Mist leaves a printed nylon duct through a round hole, and needs a clean mouth there that also hides the hole's edge.

The hole is 24.4 mm across in a wall 4 mm thick. Round it the duct has a flat face, 36 mm across, which looks outward and 32 degrees down. Nothing may stick into the duct, where drops would gather. A blower drives the mist at a few millibar, so the mouth should not throttle it.

The part carries no load beyond a cloth wiping over it every day, and it is always wet with disinfectant. It stays in place for good. Each robot has two, 120 a year in all.

PVC stands the disinfectant, turns cleanly and takes glue, so this is a small turned bush, 8 mm long overall.

Its shank is 24 mm, which leaves 0.2 mm all round in the hole for glue, and 4 mm long, so it ends flush with the inside of the wall. A 0.5 mm chamfer starts it.

The flange is 34 mm across and 4 mm thick. It covers the hole's edge by nearly 5 mm all round, which is also the main glue face, and stays 1 mm inside the duct's flat. Its rim is chamfered by 1 mm so that a cloth does not catch.

The bore is 20 mm, which leaves the shank a 2 mm wall and takes as little as possible from the passage. Over the last 2 mm it opens to 24 mm, so that the mouth has no sharp inner edge for drops to hang on.

The part in OpenSCAD (millimetres):

```openscad
// Low nozzle.

$fn = 96;

// Half section of (r, z)
low_nozzle_section = [
    [10, -4], [11.5, -4], [12, -3.5], [12, 0], [17, 0],
    [17, 3], [16, 4], [12, 4], [10, 2]
];

rotate_extrude()
    polygon(low_nozzle_section);
```
